The nose of our underwater vehicle needs lift high up, at least 6 N net in fresh water to 10 m. The free space is above the camera's cable, between two upright plates.

Take the centre of the nose dome as datum, with x forward and z up. The dome's inside radius is 138 mm. The plates' inner faces are 48 mm to each side and reach up to between 57 and 80 mm. A thruster tunnel ends at x = −33. In front, a sensor lead comes down with its near side at x = 58. The camera's cable and its fitting run along the axis and reach z = 10. The same lead, the echo sounder's, is 5 mm thick and must first pass forward along the port plate, 45 mm from the middle and 70 to 84 mm up.

The piece goes in from above before the dome, and stays. We need two a year.

The job is volume in an odd gap, so the block is milled from closed-cell PVC foam of 100 kg/m³, good for 30 m.

A plain prism is enough. It runs from x = −31 to 52, which clears the tunnel by 2 mm and the front lead by 6 mm. It starts at z = 12, above the camera's fitting. Its top follows the dome at 128.3 mm radius, so the corners beside the plates stay 1 mm inside the dome.

It is 88 mm wide in a gap of 96. Set against the starboard plate, it leaves 8 mm on the port side for the 5 mm lead. The volume is about 0.83 litre, for a lift of 7.3 N. Adhesive on the starboard plate holds that over some 50 cm², so the block needs no screws.

CAD program (FreeCAD, mm):

```python
"""Brow foam. It fills the nose dome between the plates, behind the front camera, and leaves a way for the sounder's lead.

The block lies on its side here: X is forward and Y up from the dome's centre, and Z runs to starboard from the block's port face, 40 to port of the middle. BROW_X counts from the vehicle's tail tip."""

from math import sqrt
import FreeCAD as App
import Part
from FreeCAD import Vector

LENGTH = 1500
HULL_R = 140
PLATE_Y = 48
CHEEK_R = 137
BROW_X, BROW_Z, BROW_W = (1329, 1412), 12, 88


def brow_outline():
    """Seen from the side, about the dome's centre."""
    start, end = [x - (LENGTH - HULL_R) for x in BROW_X]
    radius = sqrt(CHEEK_R**2 - PLATE_Y**2)
    top = Vector(0, radius, 0)
    middle = Vector(end / 2, sqrt(radius**2 - (end / 2)**2), 0)
    front = Vector(end, sqrt(radius**2 - end**2), 0)
    dome = Part.Arc(front, middle, top).toShape()
    sides = Part.makePolygon([
        top,
        Vector(start, radius, 0),
        Vector(start, BROW_Z, 0),
        Vector(end, BROW_Z, 0),
        front,
    ])
    return Part.Face(Part.Wire([dome] + sides.Edges))


block = brow_outline().extrude(Vector(0, 0, BROW_W))

result = block
Part.show(result)
```
